The track's drive wheel on our crawler hangs on a motor shaft at its inner end. Its outer end needs a fixed support from the side plate, and that is this part. Two per machine, 400 a year.

Measure from the side plate's inner face. The plate is 5 mm thick and has a reamed 8 mm hole on the wheel's axis. Inward, a ball bearing 8 × 16 × 5 mm sits in the wheel between 2.2 and 7.2 mm. Only its inner ring, with a shoulder 10.6 mm across, may be touched. An M5 screw with a washer comes from outside the plate.

The belt loads the bearing with up to 200 N across the axis. The bearing must slide on by hand when the side plate is fitted. Dust and damp.

A short stepped pin does the job. It is turned from stainless 303 bar, which machines freely and doesn't rust in damp ducts.

A collar 10.5 mm across and 2.2 mm long rests on the plate and sets the distance to the bearing; it stays just inside the inner ring's shoulder. On one side a 5 mm journal carries the bearing. On the other a pilot fills the reamed hole. Both are 7.98 mm, so they slide in by hand.

The pilot is 4.8 mm long in a 5 mm plate. The screw's washer therefore pulls on the plate, not on the pin's end. The M5 thread goes right through.

At the plate's face the load bends it with 200 × 4.7 = 940 N mm. The hollow section has 42 mm³, so the stress is about 22 MPa.

The part in OpenSCAD (millimetres):

```openscad
// Stub axle.

$fn = 96;

lead_in = 0.3;
track_x = 62.5;
wheel_w = 24;
flange_t = 1;
wheel_in = track_x - wheel_w / 2;
axle_d = 8;
axle_play = 0.02;
axle_collar_d = 10.5;
wheel_bearing = [8, 16, 5];  // 688-2RS
plate_in = 75.5;
plate_t = 5;

bore_d = 5;
bore_chamfer = 0.25;

journal_d = axle_d - axle_play;
stub_collar = plate_in - (wheel_in + wheel_w - flange_t - 0.2);
bottom = -stub_collar - wheel_bearing[2];
top = plate_t - 0.2;

stub_profile = [
    [bore_d / 2, bottom + bore_chamfer],
    [bore_d / 2 + bore_chamfer, bottom],
    [journal_d / 2 - lead_in, bottom],
    [journal_d / 2, bottom + lead_in],
    [journal_d / 2, -stub_collar],
    [axle_collar_d / 2, -stub_collar],
    [axle_collar_d / 2, 0],
    [journal_d / 2, 0],
    [journal_d / 2, top - lead_in],
    [journal_d / 2 - lead_in, top],
    [bore_d / 2 + bore_chamfer, top],
    [bore_d / 2, top - bore_chamfer]
];

rotate_extrude()
    polygon(stub_profile);
```
